Under the die of a pellet mill, about 134 pellets a second drop into a round bowl. Design the rotor that sweeps them out, and that also holds up the die.

Heights are from the top face of the shaft's collar, which is flat out to Ø43. The shaft above it is Ø30, with two opposite keys 8 mm wide that run on into the die. The die's underside is at 38 and presses down with 9 kN. Above the die, an M25 × 1.5 nut on the shaft clamps die and rotor down on the collar.

The bowl is Ø151 inside, with its floor at −10. Its outlet is 84 mm wide and reaches from the floor to 32. A fixed dust cover stands on the floor: Ø82 at −8, sloping to Ø64 at −2. A fixed knife comes down to 20.7 and leaves Ø50 free round the shaft.

Pellets are 4 mm thick, about 12 mm long, warm and easily broken. Speed is 341 rpm. Volume: 1,000 a year.

Two jobs meet here: a column for 9 kN and a sweeper for pellets. Grey iron suits both, being strong in compression and easily cast with vanes. Rim, bore and hub ends are turned, and two keyways are broached.

The hub is Ø46 at its top and 38 mm high, and passes inside the knife. On the collar it bears on about 610 mm², so 9,000/610 = 15 N/mm². The nut's clamping comes on top: tightened to 100 N m, it adds about 100/(0.2 × 0.025) = 20,000 N, which makes 29,000/610 = 48 N/mm². Grey iron bears over 500 in compression.

From the hub the top slopes outward like a hat, so pellets slide to the rim and do not gather at the shaft. There four vanes, 20 × 6 mm, push them round to the outlet. At radius 70 they move at 2.5 m/s. Their tops at 10 stay more than 10 mm under the knife.

The rim is Ø146. Its gap of 2.5 mm to the bowl is narrower than a pellet, so whole ones cannot drop past.

A recess 6 mm deep in the underside laps over the dust cover with 2 to 3 mm of air, which makes the way to the bearing long and narrow.

CAD program (OpenSCAD, mm):

```openscad
// Throwing disc.

$fn = 192;

PARTING = 154;
COLLAR_TOP = 88;
DIE_BORE = 30;
KEY_RISE = 3.3;
KEYWAY_W = 8.06;
KEY_ANGLES = [0, 180];
DISC_D = 146;
DISC_HUB = 46;
DISC_DROP = 6;
DISC_RECESS = [33, 43];
VANE_H = 12;
VANE_L = 20;
VANE_W = 6;
VANE_DRAFT = 3;
VANE_FILLET = 2;
DIE_T = 28;
DISC_H = PARTING - DIE_T - COLLAR_TOP;
BORE_CHAMFER = 1;
eps = 0.01;

function unit(v) = v / norm(v);

// The points of an arc of radius r that rounds corner p between its neighbours a and b.
function arc(a, p, b, r, steps = 16) =
    let (
        u = unit(a - p),
        v = unit(b - p),
        half = acos(u * v) / 2,
        c = p + unit(u + v) * r / sin(half),
        from = p + u * r / tan(half) - c,
        to = p + v * r / tan(half) - c,
        start = atan2(from[1], from[0]),
        sweep = (atan2(to[1], to[0]) - start + 540) % 360 - 180
    )
    [for (i = [0 : steps]) c + r * [cos(start + sweep * i / steps), sin(start + sweep * i / steps)]];

// A closed profile through corners [u, v] or [u, v, radius].
module outline(corners) {
    n = len(corners);
    points = [for (c = corners) [c[0], c[1]]];
    polygon([
        for (i = [0 : n - 1])
            each len(corners[i]) == 3
                ? arc(points[(i + n - 1) % n], points[i], points[(i + 1) % n], corners[i][2])
                : [points[i]]
    ]);
}

// Half the cross-section of a vane, with its draft and the fillet at its root.
module vane_section() {
    outline([
        [0, -2],
        [VANE_W / 2 + VANE_FILLET, -2],
        [VANE_W / 2 + VANE_FILLET, -1],
        [VANE_W / 2 - tan(VANE_DRAFT), -1, VANE_FILLET],
        [VANE_W / 2 - VANE_H * tan(VANE_DRAFT), VANE_H - 2],
        [0, VANE_H - 2]
    ]);
}

module vane() {
    straight = VANE_L - VANE_W;
    for (x = [-straight / 2, straight / 2])
        translate([x, 0, 0])
            rotate_extrude()
                vane_section();
    rotate([90, 0, 90])
        linear_extrude(straight, center = true)
            union() {
                vane_section();
                mirror([1, 0]) vane_section();
            }
}

// The throwing disc's upper side, as cast: a hat that sheds the pellets, and four vanes.
module disc_body() {
    rotate_extrude()
        outline([
            [0, -DISC_DROP],
            [DISC_D / 2, -DISC_DROP],
            [DISC_D / 2, -1],
            [45, -1, 8],
            [DISC_HUB / 2 + 1, 15, 5],
            [DISC_HUB / 2, DISC_H],
            [0, DISC_H]
        ]);
    for (angle = [45 : 90 : 315])
        rotate([0, 0, angle])
            translate([DISC_D / 2 - 12.5, 0, 0])
                vane();
}

module recess() {
    rotate_extrude()
        outline([
            [0, 0],
            [DISC_RECESS[0], 0, 4],
            [DISC_RECESS[1], -DISC_DROP],
            [DISC_RECESS[1], -DISC_DROP - 1],
            [0, -DISC_DROP - 1]
        ]);
}

// The bore, chamfered at both ends.
module bore() {
    r = DIE_BORE / 2;
    translate([0, 0, -1])
        cylinder(h = DISC_H + 2, r = r);
    translate([0, 0, -eps])
        cylinder(h = BORE_CHAMFER + eps, r1 = r + BORE_CHAMFER + eps, r2 = r);
    translate([0, 0, DISC_H - BORE_CHAMFER])
        cylinder(h = BORE_CHAMFER + eps, r1 = r, r2 = r + BORE_CHAMFER + eps);
}

module keyway(bore, z0, z1, angles = [0]) {
    for (angle = angles)
        rotate([0, 0, angle])
            translate([0, -KEYWAY_W / 2, z0 - eps])
                cube([bore / 2 + KEY_RISE, KEYWAY_W, z1 - z0 + 2 * eps]);
}

difference() {
    disc_body();
    recess();  // laps the dust cover
    bore();
    keyway(DIE_BORE, 0, DISC_H, angles = KEY_ANGLES);
}
```
